Design the cylindrical body of our oil separator, which is also the package's frame. It holds ammonia and oil at 20.7 bar.

Lengths run from the front rim; angles run from the right-hand side upward, seen from the front.

- Heads, 762 mm outside: at 0 and 2,900 mm
- Legs: 588 and 2,566 mm; motor and compressor put 30 kN at mid-span
- Gas inlet pipe, 168 mm: 1,675 mm, vertical from above, 57 mm left of the axis
- Gas outlet pipe, 168 mm: 560 mm, level from the right, 75 mm below the axis
- Oil pipe, 60.3 mm: 1,270 mm, 270°
- Nine 50 mm bosses: 170 and 2,170 mm at 270°; 1,020 mm at 0°; 1,070 and 2,070 mm at 235°; 2,330 mm at 186°, 202° and -18°; 2,190 mm at -40°

Sixty a year; we have plate and machining shops.

Pressure decides the wall, not the machinery on top. With 10 mm of P355, 20.7 bar gives 2.07 × 762 / 20 = 79 MPa round the plain shell. The 30 kN at mid-span of 1,978 mm gives 15 kN m, which adds only about 3 MPa (15 kN m / (π × 376² × 10 mm³)). The shell can therefore serve as the frame without getting thicker. The openings and welds still need a code calculation and a pressure test.

The body is plate, rolled to 762 mm outside to match the heads and welded along one seam. That suits sixty a year and a plate shop.

All twelve openings are bored after rolling, since rolling would pull finished holes out of shape. Each is 0.4 mm larger than its pipe or boss, so the piece slips in and sits true for welding. The two gas openings are bored along their pipes, vertically and level, and not toward the shell's axis.

The model, in CadQuery:

```python
"""Separator shell. The origin lies on its axis, 230 mm ahead of the front rim, so each y is the brief's length plus 230."""

import math
import cadquery as cq

DN50_D = 60.3
DN150_D = 168
WELD_GAP = 0.4
VESSEL_Z = 1195
VESSEL_R, VESSEL_WALL = 381, 10
SHELL_Y = (230, 3130)
BOSS_D = 50
HEATERS = [(1300, 235), (2300, 235)]  # y and angle round the shell
SIGHT_GLASSES = [(2560, 186), (2560, 202)]
SUMP_PROBES = [(2560, -18), (2420, -40)]
SUMP_DRAIN, COALESCER_DRAIN = (2400, 270), (400, 270)
GAUGE_TAP = (1250, 0)
DRIVE_X = 35
CENTRES = 184
MALE_X = CENTRES / 2
COMPRESSOR_Y = 2070
DISCHARGE_Y = -165
GAS_INLET_X, GAS_INLET_Y = DRIVE_X - MALE_X, COMPRESSOR_Y + DISCHARGE_Y
CHECK_VALVE_Y = 790
OUTLET_Z = 1120
SUCTION_Y = 1500


def polar(r, angle):
    return r * math.cos(math.radians(angle)), r * math.sin(math.radians(angle))


def separator_shell_holes():
    """Each is cut from outside; the gas nozzles lie off the centre."""
    r = VESSEL_R
    table = [
        (DN150_D + WELD_GAP, (GAS_INLET_X, GAS_INLET_Y, r), (0, 0, -1), 60),
        (DN150_D + WELD_GAP, (r, CHECK_VALVE_Y, OUTLET_Z - VESSEL_Z), (-1, 0, 0), 60),
        (DN50_D + WELD_GAP, (0, SUCTION_Y, -r), (0, 0, 1), 15),
    ]
    for y, angle in [*HEATERS, *SIGHT_GLASSES, *SUMP_PROBES, SUMP_DRAIN, COALESCER_DRAIN, GAUGE_TAP]:
        x, z = polar(1, angle)
        table.append((BOSS_D + WELD_GAP, (x * r, y, z * r), (-x, 0, -z), 15))
    return table


shell = (
    cq.Workplane("ZX", origin=(0, SHELL_Y[0], 0))
    .circle(VESSEL_R)
    .circle(VESSEL_R - VESSEL_WALL)
    .extrude(SHELL_Y[1] - SHELL_Y[0])
)

for d, place, way, depth in separator_shell_holes():
    plane = cq.Plane(origin=place, xDir=(0, 1, 0), normal=way)
    shell = shell.cut(cq.Workplane(plane).circle(d / 2).extrude(depth))

result = shell
```
